The cover closes the return end of an air valve, carries the return spring and stops the spool. Datum: spool axis on the body's end face; z outward, y up.

- Body face: 32 × 57 mm, with M4 threads 10 mm deep at x ±10, y ±22.5. The bore's mouth is 19.8 mm wide.
- A 1.85 mm breathing duct at x 11, y -10.7 must stay open to the bore.
- Rubber seal, 1.1 mm wide and 1.75 mm high. Its middle line is a belt round three circles: radius 13.1 on the axis, radius 2.9 about the duct and about x -11, y 10.7.
- Spring: 13 mm outside, outer end at z = 14, 47 to 63 N.
- The spool's end, a flat ring of 13.5 to 18.1 mm diameter, stops at z = 0 with 468 N.
- 20,000 a year, at low cost.

At this number a moulding in PA6-GF30 gives the cup, seal groove and screw wells in one shot. It measures 31.4 × 56.4 mm, 0.3 mm inside the body's edge all round, and its sides have half a degree of draft.

The spring stands in a 13.5 mm cup, 14 mm deep, under a 2 mm end wall. The cup's rim is also the spool's stop: 468 N on about 79 mm² is 6 MPa. Round the cup lies a diamond-shaped pocket that joins the bore to the breathing duct.

The seal groove is 1.4 mm deep, which squeezes the 1.75 mm seal 20%. It is 1.8 mm wide, so the rubber has room to spread.

Wells of 7.6 mm take the screw heads down to a 4 mm floor, so an M4 × 12 screw reaches 8 mm into the body. Elsewhere pockets and 1.4 mm ribs keep the walls thin and even.

CAD program (FreeCAD, mm):

```python
"""Spring cover."""

import FreeCAD as App
import Part
from FreeCAD import Vector
from math import acos, atan2, cos, degrees, hypot, radians, sin, sqrt, tan

SCREWS = [(x, y) for x in (-10, 10) for y in (-22.5, 22.5)]  # M4
M4_CLEAR = 4.3
DUCT_Y = -10.7
DUCT_X = 11
COVER_W, COVER_H, COVER_R = 31.4, 56.4, 3
DRAFT = 0.5  # the sides lean in from the body
WALL, RIB, CORNER, ROOT, CORE_DRAFT = 1.8, 1.4, 0.7, 0.45, 0.7
CAP_L = 16
CAP_FLOOR, CAP_SEAT, CAP_CBORE, CUP_D = CAP_L - 2, 4, 7.6, 13.5
DIAMOND_R, DIAMOND_TIP, DIAMOND_LIP = 11.3, 1.1, 0.9
GASKET_GROOVE_W = 1.8
GASKET_GROOVE_H = 1.4


def drafted(bends, height, taper):
    """Extrudes an outline from z = 0, with draft.

    The outline runs anticlockwise through its bends, (x, y, radius), and the
    straight lines that touch them. A bend to the right has a negative radius.
    """
    lean = height * tan(radians(taper))

    def slant(bend, angle):
        x, y, r = bend
        out = Vector(cos(angle), sin(angle), 0)
        return Vector(x, y, 0) + out * r, Vector(x, y, height) + out * (r - lean)

    # the direction square to the outline where each bend gives way to the next
    normals = []
    for (x1, y1, r1), (x2, y2, r2) in zip(bends, bends[1:] + bends[:1]):
        ratio = round((r1 - r2) / hypot(x2 - x1, y2 - y1), 12)
        normals.append(atan2(y2 - y1, x2 - x1) - acos(ratio))

    sides = []
    for i, bend in enumerate(bends):
        x, y, r = bend
        start, end = normals[i - 1], normals[i]
        if r < 0:
            start, end = end, start
        line = Part.LineSegment(*slant(bend, start)).toShape()
        sides.append(line.revolve(Vector(x, y, 0), Vector(0, 0, 1), degrees(end - start) % 360))

        a, b = slant(bend, normals[i])
        d, c = slant(bends[i + 1 - len(bends)], normals[i])
        if (d - a).Length > 1e-6:
            sides.append(Part.Face(Part.makePolygon([a, d, c, b, a])))

    caps = []
    for z in (0, height):
        rim = [e for side in sides for e in side.Edges if all(abs(v.Z - z) < 1e-6 for v in e.Vertexes)]
        caps.append(Part.Face(Part.Wire(Part.sortEdges(rim)[0])))
    shell = Part.makeShell(sides + caps)
    shell.sewShape()
    return Part.makeSolid(shell)


def pocketed(body, outlines, floor):
    """Sinks outlines from z = 0 to z = floor, with draft and a radius at the floor."""
    for outline in outlines:
        core = drafted(outline, floor, CORE_DRAFT)
        edges = [e for e in core.Edges if all(v.Z > floor - 1e-3 for v in e.Vertexes)]
        body = body.cut(core.makeFillet(ROOT, edges))
    return body


def cored(point, way, d, depth):
    """A moulded hole, d across at its floor and wider at its mouth."""
    mouth = d / 2 + depth * tan(radians(CORE_DRAFT))
    return Part.makeCone(mouth, d / 2, depth, Vector(*point), Vector(*way))


def both_ways(outlines):
    """The outlines, and the same turned half round"""
    return outlines + [[(-x, -y, r) for x, y, r in outline] for outline in outlines]


def diamond(grow):
    """The rounded diamond round the bore and the vent; it fits either way up"""
    big, tip = DIAMOND_R + grow, DIAMOND_TIP + grow
    return [(DUCT_X, DUCT_Y, tip), (0, 0, big), (-DUCT_X, -DUCT_Y, tip), (0, 0, big)]


def diamond_groove(width, depth, taper):
    """A groove on the middle line of the cover seal, narrower at its floor"""
    middle = DIAMOND_LIP + GASKET_GROOVE_W / 2
    outer = drafted(diamond(middle + width / 2), depth, taper)
    inner = drafted(diamond(middle - width / 2), depth, -taper)
    return outer.cut(inner)


def cover_pockets(boss_d, grow):
    """The room inside a cover's wall, less the screw bosses in its corners, the diamond and a rib"""
    big, tip = DIAMOND_R + grow, DIAMOND_TIP + grow
    screw_x, screw_y = SCREWS[-1]
    # where the centres of the corner radii lie
    wall_x, wall_y = COVER_W / 2 - WALL - CORNER, COVER_H / 2 - WALL - CORNER
    boss_x, boss_y = screw_x - boss_d / 2 - CORNER, screw_y - boss_d / 2 - CORNER
    rib_x = RIB / 2 + CORNER
    reach = big + CORNER
    # the straight side of the diamond, by the direction it faces
    facing = atan2(-DUCT_Y, -DUCT_X) - acos((DIAMOND_R - DIAMOND_TIP) / hypot(DUCT_X, DUCT_Y))

    right = [
        (wall_x, sqrt(reach**2 - wall_x**2), CORNER),
        (wall_x, boss_y, CORNER),
        (screw_x, screw_y, -boss_d / 2),
        (boss_x, wall_y, CORNER),
        (rib_x, wall_y, CORNER),
        (rib_x, sqrt(reach**2 - rib_x**2), CORNER),
        (0, 0, -big),
    ]
    left = [
        (-rib_x, (reach + rib_x * cos(facing)) / sin(facing), CORNER),
        (-rib_x, wall_y, CORNER),
        (-boss_x, wall_y, CORNER),
        (-screw_x, screw_y, -boss_d / 2),
        (-wall_x, boss_y, CORNER),
        (-wall_x, -DUCT_Y + sqrt((tip + CORNER) ** 2 - (wall_x - DUCT_X) ** 2), CORNER),
        (-DUCT_X, -DUCT_Y, -tip),
    ]
    return both_ways([right, left])


def cup_chamber():
    """The room in the diamond round the spring's cup, less a rib at 45 degrees"""
    cup_r = CUP_D / 2 + WALL
    across = RIB / 2 + CORNER

    def corner(r, way):
        along = way * sqrt(r**2 - across**2)
        return (along + across) / sqrt(2), (along - across) / sqrt(2), CORNER

    half = [
        corner(DIAMOND_R - CORNER, -1),
        (0, 0, DIAMOND_R),
        (DUCT_X, DUCT_Y, DIAMOND_TIP),
        (0, 0, DIAMOND_R),
        corner(DIAMOND_R - CORNER, 1),
        corner(cup_r + CORNER, 1),
        (0, 0, -cup_r),
        corner(cup_r + CORNER, -1),
    ]
    return both_ways([half])


pockets = cover_pockets(CAP_CBORE + 2 * RIB, 2 * DIAMOND_LIP + GASKET_GROOVE_W)
chamber = cup_chamber()  # round the spring's cup

x, y = COVER_W / 2 - COVER_R, COVER_H / 2 - COVER_R
cover = drafted(
    [(x, -y, COVER_R), (x, y, COVER_R), (-x, y, COVER_R), (-x, -y, COVER_R)],
    CAP_L,
    DRAFT,
)
cover = pocketed(cover, pockets, CAP_FLOOR)
cover = pocketed(cover, chamber, CAP_FLOOR)
cover = cover.cut(cored((0, 0, 0), (0, 0, 1), CUP_D, CAP_FLOOR))
cover = cover.cut(diamond_groove(GASKET_GROOVE_W, GASKET_GROOVE_H, 2))
for x, y in SCREWS:
    cover = cover.cut(cored((x, y, CAP_L), (0, 0, -1), CAP_CBORE, CAP_L - CAP_SEAT))
    cover = cover.cut(cored((x, y, 0), (0, 0, 1), M4_CLEAR, CAP_SEAT))

result = cover
Part.show(result)
```
